- Steadies the long body of a small gearmotor in a sealed housing. A plate at its gearhead already locates it and takes its torque, so this part mustn't pull it out of line.
- Motor: 13 mm across, wrapped in 0.5 mm foam tape, its axis 3.5 mm below the housing's floor. It lies in a round cradle sunk in that floor, of 6.85 mm radius about the same axis.
- Floor: M2 threads in a rectangle, 11 mm along the motor and 21.4 mm across it, centred over the axis.
- Side walls stand 13 mm either side of the axis.
- A battery lies above the motor, its padding 5 mm over the floor, and needs air to swell.
- Jolts from falls; dry and clean inside. Yearly need: four.

Since the motor is already located, a bracket that clamped it hard would fight the plate. This one is a saddle with a 6.85 mm inside radius, 0.35 mm clear of the can. The 0.5 mm foam is squeezed into that gap, and into the same gap in the cradle below, and stops rattle without forcing the motor anywhere.

Height is short under the battery. A 0.5 mm sheet puts the crown 3.85 mm above the floor and leaves 1.15 mm of air. I use stainless 304, which stays stiff that thin and needs no coating. It is laser-cut, formed over a mandrel and tumbled to take the edges off.

The crown runs through 45 degree flanks into flat feet, which reach 12.7 mm from the axis and so drop between the walls. At 16 mm wide, it has room for two screws in each foot.

The model, in OpenSCAD:

```openscad
// Motor bracket.

$fn = 96;

M2_CLEAR = 2.2;
MODULE = 0.5;
PINION_TEETH = 14;
GEAR_TEETH = 28;
MOTOR_Y = MODULE * (PINION_TEETH + GEAR_TEETH) / 2;
CRADLE_D = 13.7;
SHEET_T = 0.5;
SHEET_R = 0.5;
BRACKET_BEND = 45;
BRACKET_Z = 12.7;
BRACKET_W = 16;
BRACKET_PITCH = 11;
BAY_FLOOR = 7;
SCREW_Z = 10.7;
eps = 0.1;

// The straight length between a bracket's foot and its crown.
function bracket_flank() =
    (CRADLE_D / 2 * cos(BRACKET_BEND) - (MOTOR_Y - BAY_FLOOR)
        - (SHEET_R + SHEET_T) * (1 - cos(BRACKET_BEND))) / sin(BRACKET_BEND);

// Where a foot ends and its bend begins.
function bracket_heel() =
    (CRADLE_D / 2 + SHEET_R + SHEET_T) * sin(BRACKET_BEND)
        + bracket_flank() * cos(BRACKET_BEND);

// Points along an arc, both ends included.
function arc(centre, r, from, to) =
    let (steps = ceil($fn * abs(to - from) / 360))
    [for (i = [0:steps])
        let (a = from + (to - from) * i / steps)
        centre + r * [cos(a), sin(a)]];

// One face of the bent sheet, from foot to foot, at height t in its thickness.
function sheet_face(t) = concat(
    [[BRACKET_Z, t]],
    arc([bracket_heel(), SHEET_R + SHEET_T], SHEET_R + SHEET_T - t, 270, 270 - BRACKET_BEND),
    arc([0, BAY_FLOOR - MOTOR_Y], CRADLE_D / 2 + t, 90 - BRACKET_BEND, 90 + BRACKET_BEND),
    arc([-bracket_heel(), SHEET_R + SHEET_T], SHEET_R + SHEET_T - t, 270 + BRACKET_BEND, 270),
    [[-BRACKET_Z, t]]
);

function reversed(points) = [for (i = [len(points) - 1:-1:0]) points[i]];

module bracket() {
    difference() {
        rotate([90, 0, 90])
            linear_extrude(height = BRACKET_W, center = true)
                polygon(concat(sheet_face(0), reversed(sheet_face(SHEET_T))));

        for (x = [-1, 1] * BRACKET_PITCH / 2, y = [-1, 1] * SCREW_Z)
            translate([x, y, -eps])
                cylinder(d = M2_CLEAR, h = SHEET_T + 2 * eps);
    }
}

bracket();
```
